Two 1.5 mm cover sheets of a robot's hull meet edge to edge across an open bay, at x = -100 mm, and need something beneath them to seal and screw to. The bay's side plates are 3 mm thick, with inner faces at y = ±166; each has a notch in its top edge, 30.4 mm wide and 4 mm deep, centred on x = -100. Rails stand behind the plates at y = ±169. Foam, squeezed to 1 mm, lies between the hull's top and the sheets. Each sheet has two holes for M4 screws, at y = ±60, 7.5 mm from the joint's middle. The only load is the foam's squeeze, some 100 N over the whole length. Rain falls on the joint. 40 a year.

What the joint lacks is a flat strip with threads, so I make it a plain bar of 4 mm 6061-T6. At 4 mm it fills the notches' depth and lies flush with the hull's top, so one level of foam runs across plates and strip alike.

It is 30 mm wide, which gives each sheet nearly 15 mm to seal on. Its length of 337.6 mm lets each end rest on 2.8 mm of its side plate, with 0.2 mm left to the rail. It drops in from above and needs no screws of its own, as the sheets hold it down.

The four M4 threads go right through. Under 1.5 mm of sheet and 1 mm of foam, a 6 mm screw still engages 3.5 mm. The outline is laser-cut with 1 mm corners, and the holes are drilled and tapped.

CAD program (build123d, mm):

```python
"""Ledge."""

from build123d import *

PLATE = 4
PANEL = 3
THIN = 1.5
HULL_TOP = 232
HULL_Y = 212
RAIL = 20
CASE_OUT = HULL_Y - PANEL  # outer face of the rails; CASE_IN is their inner face
CASE_IN = CASE_OUT - 2 * RAIL
SEAL_GAP = 1
LID_Z = HULL_TOP + SEAL_GAP
LID_SCREW_Y = 60
LID_TOP = LID_Z + THIN
LEDGE_X = -100
LEDGE_W = 30
BELOW = (Align.CENTER, Align.CENTER, Align.MAX)
CUT = Mode.SUBTRACT


def sunk(places, depth):
    return [p * Pos(0, 0, -depth) for p in places]


def corners(centre, size):
    return [(centre[0] + i * size[0] / 2, centre[1] + j * size[1] / 2) for i in (-1, 1) for j in (-1, 1)]


LEDGE_SCREWS = [Pos(x, y, LID_TOP) for x, y in corners((LEDGE_X, 0), (LEDGE_W / 2, 2 * LID_SCREW_Y))]  # two through each cover sheet
LEDGE_TAPS = sunk(LEDGE_SCREWS, LID_TOP - HULL_TOP)


def bosses(places, d, depth, mode=Mode.ADD):
    with Locations(*places):
        Cylinder(d / 2, depth, align=BELOW, mode=mode)


def holes(places, d, depth):
    bosses(places, d, depth, CUT)


def flat(size, thickness, corner, plane=Plane.XY):
    with BuildSketch(plane) as outline:
        RectangleRounded(*size, corner)
    extrude(outline.sketch, amount=thickness)


with BuildPart() as ledge:
    flat((LEDGE_W, 2 * CASE_IN - 0.4), -PLATE, 1, Plane((LEDGE_X, 0, HULL_TOP)))
    holes(LEDGE_TAPS, 4, PLATE)  # M4

result = ledge.part
```
